A lidar scanner, 88 mm across and 0.52 kg, needs a level seat low in a robot's tower, carried only by the front face of a 30 mm wide steel tube, whose corners are rounded to 3 mm. Taking that face, its centreline and the scanner's underside as datum, the scanner's axis is 132 mm forward and its two M4 threads are 106 mm forward at x = ±22, while a plastic cover sheet of 0.12 kg stands upright with its back 129 mm forward and is held from the front by M4 screws at x = ±28, 24 mm down. Cables rise in a bundle about 30 mm across at x = -8, 32 mm forward; the cart jolts over joints in the floor, and we build 60 a year.

One bent sheet gives both faces: a level one for the scanner and an upright one for the cover. It is 3 mm S235, laser-cut, bent once and welded to the tube.

The scanner hangs half over the front edge, because the cover sheet stands almost under its axis. Its weight makes 0.52 x 9.81 x 0.132 = 0.67 N m at the tube. The shelf's own 0.27 kg, on average 80 mm out, adds 0.21 N m and the cover 0.12 x 9.81 x 0.13 = 0.15 N m, which makes 1.03 N m. Over the 24 mm of flat face that is welded, 24 x 3² / 6 = 36 mm³, so 29 MPa, and jolts of several times the weight do no harm: five times gives 145 MPa, and S235 yields at 235.

The shelf is 80 mm wide, enough for both pairs of screws, and its front flange reaches 34 mm down. Clinch nuts in that flange take the cover's screws, since nobody can hold a nut behind it. The scanner is screwed on from below through 4.5 mm holes. A 36 mm hole lets the cables through. Left bare, its edge would be laser-cut steel with only paint on it, 3 mm from the bundle, and would chafe the cables as the cart jolts. So a push-on edging strip for 3 mm sheet goes round the rim after painting and before the cables go in. It is of nylon, slotted so that it bends into so small a hole, and at most 1.5 mm thick inside it, which leaves 33 mm for the cables.

CAD program (build123d, mm):

```python
"""Lidar shelf. The origin lies on the floor, 344 behind the tube's front face and 570 below the scanner's underside; forward is -y, up is +z."""

import math
from collections import namedtuple
from build123d import *

SKIN = 3  # thickness of the tower's plastic sheets, the cover among them
HUMP_Z = 568
TOWER_REAR = -310
LIDAR_Y = -476
SPINE_W = 30
TOWER_CABLE = (-8, -372)
ADD, CUT = Mode.ADD, Mode.SUBTRACT
CLEAR = {2: 2.4, 2.5: 2.9, 3: 3.4, 4: 4.5, 5: 5.5, 6: 6.6, 8: 9}
CLINCH = {4: (5.4, 7.9), 5: (6.4, 8.7)}  # self-clinching nuts: hole, body
RIVET_NUT_HEAD = 1
AFT = (0, 1, 0)
SIDE = Plane(origin=(0, 0, 0), x_dir=(0, 1, 0), z_dir=(1, 0, 0))  # sketch in y, z; extrudes along +x
FRONT = Plane.XZ  # sketch in x, z; extrudes along -y
FAR = 1200  # a length that passes right through


def sin(a): return math.sin(math.radians(a))


def cos(a): return math.cos(math.radians(a))


def outline(points):
    """A closed sketch through (u, v) or (u, v, corner radius)."""
    with BuildSketch() as sketch:
        Polygon(*[p[:2] for p in points], align=None)
        for p in points:
            if len(p) > 2 and p[2]:
                fillet(sketch.vertices().sort_by_distance((*p[:2], 0))[0], p[2])
    return sketch.sketch


def discs(d, at=((0, 0),)):
    with BuildSketch() as sketch:
        with Locations(*at):
            Circle(d / 2)
    return sketch.sketch


def pad(sketch, start, end, plane=Plane.XY, mode=ADD):
    """Extrudes a sketch between two levels of a plane."""
    return extrude(plane.offset(start) * sketch, amount=end - start, dir=plane.z_dir, mode=mode)


def rod(d, start, end, at=((0, 0),), plane=Plane.XY, mode=ADD): pad(discs(d, at), start, end, plane, mode)


def spin(section, mode=ADD): revolve(FRONT * outline(section), Axis.Z, mode=mode)


def through(d, at, along, depth, **more): return dict(at=tuple(at), along=tuple(along), d=d, depth=depth, blind=False, **more)


def clinched(m, at, along, depth): return through(CLINCH[m][0], at, along, depth, nut=m)


def drill(holes):
    """Cuts a table of holes. Threads are plain, at their major diameter."""
    cutters = []
    for h in holes:
        r, deep = h.get("ream", h["d"]) / 2, h["depth"]
        wide, step = (h["tap"] / 2, h["tap_depth"]) if "tap" in h else (h["counterbore"][0] / 2, h["counterbore"][1]) if "counterbore" in h else (r, deep)
        mouth = [(h["countersink"] / 2, 0), (wide, h["countersink"] / 2 - wide)] if "countersink" in h else [(wide, 0)]
        section = [(0, 0), *mouth, (wide, step), *([(r, step), (r, deep)] if step < deep else []), (0, deep + 0.6 * r * h["blind"])]
        with BuildPart() as cutter:
            spin(section)
        cutters.append(Plane(h["at"], z_dir=h["along"]) * cutter.part)
    add(cutters, mode=CUT)


Bent = namedtuple("Bent", "start heading steps t plane", defaults=(Plane.XY,))


def walk(bent, left=0.0):
    """Start, middle and end of each step, at a distance to the left of the face."""
    (x, y), a, out = bent.start, bent.heading, []
    for step in bent.steps:
        spots = []
        for f in (0, 0.5, 1):
            if isinstance(step, tuple):
                r, b = math.copysign(step[0], step[1]), a + f * step[1]
                p = (x + r * (sin(b) - sin(a)), y - r * (cos(b) - cos(a)))
            else:
                b, p = a, (x + f * step * cos(a), y + f * step * sin(a))
            spots.append((p[0] - left * sin(b), p[1] + left * cos(b)))
        (x, y), a = p, b
        out.append(spots)
    return out


def edges_of(bent, left=0.0):
    return [Edge.make_three_point_arc(*s) if isinstance(step, tuple) else Edge.make_line(s[0], s[2]) for step, s in zip(bent.steps, walk(bent, left))]


def sheet(bent, start, end):
    a, b = walk(bent), walk(bent, bent.t)
    pad(Face(Wire([*edges_of(bent), Edge.make_line(a[-1][2], b[-1][2]), *edges_of(bent, bent.t), Edge.make_line(b[0][0], a[0][0])])), start, end, bent.plane)


LIDAR_Z = HUMP_Z + 2
SURROUND_SCREWS = [(-28, LIDAR_Z - 24), (28, LIDAR_Z - 24)]
SPINE_BACK = TOWER_REAR - SKIN - RIVET_NUT_HEAD
SPINE_FRONT = SPINE_BACK - SPINE_W
LIDAR_SHELF = Bent((SPINE_FRONT, LIDAR_Z), 180, [SPINE_FRONT - LIDAR_Y - SKIN - 6, (6, 90), 28], 3, SIDE)


def lidar_screws(): return [(-22, LIDAR_Y + 26), (22, LIDAR_Y + 26)]


def lidar_shelf_holes(): return [clinched(4, (x, LIDAR_Y + SKIN, z), AFT, 3) for x, z in SURROUND_SCREWS]


with BuildPart() as part:
    sheet(LIDAR_SHELF, -40, 40)
    rod(CLEAR[4], 0, FAR, lidar_screws(), mode=CUT)
    rod(36, LIDAR_Z - 4, FAR, [(TOWER_CABLE[0], TOWER_CABLE[1] - 4)], mode=CUT)  # a nylon edging strip on its rim leaves 33 for the cables
    drill(lidar_shelf_holes())

result = part.part
```
